Design the floor of an equipment housing on an outdoor pipe handling skid; 12 are needed a year. It lies on two sills, 60 mm wide, whose centre lines run lengthwise 270 mm each side of the housing's centre line, and the housing is 2,335 mm long and 600 mm wide. Taking the rear end and that centre line as datum, a 110 kg control cabinet is held by two M12 bolts at 520 and 1,770 mm, both 20 mm outward of the centre line. A 90 mm square console stand is welded on at 145 mm, and 50 mm square roof posts stand in the corners. A fitter may step anywhere, with 1 kN. The bolts have to go in from above, as there is no reach to nuts below.

Bolts that enter from above with no nuts below decide the thickness. A 12 mm plate gives M12 a full diameter of thread, so the two cabinet holes are simply tapped in the floor.

That is more than the load asks for. The clear span between the sills is 480 mm; 1 kN at its middle, carried by a strip 300 mm wide, gives 120 N m and 17 N/mm².

S355 plate suits the welds to sills, posts and console stand. The blank is a plain rectangle of 2,335 × 600 mm, laser-cut with its two holes, which are then tapped, and the floor is painted. It needs no folds or ribs. The holes sit 20 mm off the centre line, where the cabinet's feet are, so the plate has an inner and an outer side and must be laid the right way round.

The model, in FreeCAD:

```python
"""Controller floor."""

import FreeCAD as App
import Part
from FreeCAD import Vector

SIDES = (-1, 1)

RUNNER = {"w": 150, "h": 180, "wall": 12}
PLATE = 12
RUNNER_Y = 455
RUNNER_OUT = RUNNER_Y + RUNNER["w"] / 2
POWER_BAY = {"x0": -7145, "x1": -4810, "y0": RUNNER_OUT, "y1": 1130}
CONTROLLER = {"x": -6000, "y": 850, "length": 1200, "width": 400, "height": 690}
UNIT_EAR = 25


def housing_floor(bay, *units):
    """Tapped for the units that stand on it."""
    length = bay["x1"] - bay["x0"]
    width = bay["y1"] - bay["y0"]
    bolts = [(u["x"] + k * (u["length"] / 2 + UNIT_EAR), u["y"]) for u in units for k in SIDES]
    holes = [(x - bay["x0"], y - (bay["y0"] + bay["y1"]) / 2, 12) for x, y in bolts]
    floor = Part.makeBox(length, width, PLATE, Vector(0, -width / 2, 0))
    return floor.cut([Part.makeCylinder(d / 2, PLATE + 2, Vector(x, y, -1)) for x, y, d in holes])


result = housing_floor(POWER_BAY, CONTROLLER)
Part.show(result)
```
